In a scanning spectrometer, a motor-driven slider turns a concave grating by a lever. Wavelength must be proportional to the slider's travel.

- Datum: the pivot axis and the top of its thrust washer. The pivot is 5.96 mm across, and its shoulder stands 10.1 mm above the washer, under a head 10 mm across and 3 mm high.
- The slider's flat face is square to its travel and lies 42 to 76 mm to one side of the pivot, from the datum up to 36 mm.
- Its 16.5 mm of travel must turn the grating from 6.7° to 26.5° off the line that halves the two beams.
- The incoming beam runs along the slider's travel; the outgoing one is 24.8° away, toward the slider's side. Both lie 26.5 mm above the datum.
- Grating: 24 x 24 x 6 mm, bonded on its back; its face should lie near the pivot axis.
- A light return spring hooks on a 3 mm pin, 26 mm from the pivot.
- Nearest wall 22 mm from the axis; lid at 55 mm.
- Stray light must be absorbed.
- Quantity: 400 a year.

The slider's travel must follow the sine of the angle. A round lever end against a flat face does that exactly, and the length follows: 16.5 / (sin 26.5° - sin 6.7°) = 50 mm. The end has a radius of 5 mm, centred 50 mm from the pivot.

The beams' middle line is 12.4° off the slider's travel, so the grating's seat is turned 12.4° from the lever. The seat's face stands 6 mm behind the axis. With the 6 mm grating on it, the optical face comes within about 1 mm of the axis and hardly shifts as it turns.

Lever and seat are milled from one block of 6061-T6, because a joint between them could shift the wavelength scale. The lever is 10 mm thick, which leaves 0.1 mm under the pivot's shoulder. The pivot bore is reamed to 6 mm, and the spring's pin is pressed into a 2.98 mm hole. Matt black paint absorbs stray light. The bore, both faces round it, the pin's hole, the lever's round end and the seat's face are masked: a coat of 0.05 mm would fill the 0.04 mm of play in the bore, and on both faces the 0.1 mm under the shoulder.

The part in build123d (millimetres):

```python
"""Grating lever."""

import math
from build123d import *

DOWEL_HOLE = {3: 2.98, 4: 3.98, 5: 4.98, 8: 7.98}
OPTIC = (120, 200, 64)
OPTIC_WALL = 8
GRATING_AT = (-30, 50.7)
LEVER_L = 50
LEVER_R = 5
FIBRE_X = 36
SPRING_R = 26
RIGHT = (1, 0, 0)
UP = (0, 0, 1)
DOWN = (0, 0, -1)
CUT = Mode.SUBTRACT


def at(x=0, y=0, z=0, way=UP, turn=0):
    """A place whose own z points along way; on an upright face its own y points up."""
    across = Vector(UP).cross(Vector(way)) if abs(tuple(way)[2]) < 0.5 else Vector(RIGHT)
    return Plane((x, y, z), across, way).location * Rot(0, 0, turn)


def boss(d, z0, z1, points=((0, 0),), draft=0, mode=Mode.ADD):
    """Round bosses, d across at z0, that narrow toward z1 by the draft."""
    with Locations(*[at(x, y, (z0 + z1) / 2, UP if z1 > z0 else DOWN) for x, y in points]):
        if draft:
            Cone(d / 2, d / 2 - abs(z1 - z0) * math.tan(math.radians(draft)), abs(z1 - z0), mode=mode)
        else:
            Cylinder(d / 2, abs(z1 - z0), mode=mode)


def holes(d, z0, z1, points=((0, 0),), draft=0):
    boss(d, z0, z1, points, draft, CUT)


def pad(sketch, z0, z1, draft=0, on=Plane.XY, mode=Mode.ADD):
    """A sketch drawn at z0 and extruded to z1, narrowing by the draft."""
    plane = on.offset(z0)
    faces = [f if f.normal_at().dot(plane.z_dir) * (z1 - z0) > 0 else -f for f in (plane * sketch).faces()]
    extrude(faces, amount=abs(z1 - z0), taper=draft, mode=mode)


def outline(points, r=0):
    clockwise = sum(a[0] * b[1] - a[1] * b[0] for a, b in zip(points, [*points[1:], points[0]])) < 0
    with BuildSketch(mode=Mode.PRIVATE) as sketch:
        Polygon(*(points[::-1] if clockwise else points), align=None)
        if r:
            fillet(sketch.vertices(), r)
    return sketch.sketch


def rounded(x0, x1, y0, y1, r=0):
    return outline([(x0, y0), (x1, y0), (x1, y1), (x0, y1)], r)


def slots(length, width, points, angle=0):
    with BuildSketch(mode=Mode.PRIVATE) as sketch:
        with Locations(*points):
            SlotOverall(length, width, rotation=angle)
    return sketch.sketch


FIBRE_AT = (FIBRE_X, OPTIC_WALL - OPTIC[1] / 2)
BEAM_ANGLE = math.degrees(math.atan2(FIBRE_X - GRATING_AT[0], GRATING_AT[1] - FIBRE_AT[1]))  # between the incoming and the outgoing beam

with BuildSketch() as plan:
    add(slots(LEVER_L + 2 * LEVER_R, 2 * LEVER_R, [(LEVER_L / 2, 0)]))
    add(outline([(-13, -LEVER_R), (10, -LEVER_R), (10, 0), (22, 0), (7, 15), (-13, 15)], 2))
    fillet([v for v in plan.vertices() if abs(v.Y - LEVER_R) < 0.01 and v.X < LEVER_L - 1], 7)
with BuildPart() as lever:
    pad(plan.sketch, 0, 10)
    pad(Rot(0, 0, BEAM_ANGLE / 2) * rounded(-8, 8, 6, 12, 2), 10, 39)  # the grating's seat
    holes(6, 0, 10)
    holes(DOWEL_HOLE[3], 0, 10, [(SPRING_R, 0)])

result = lever.part
```
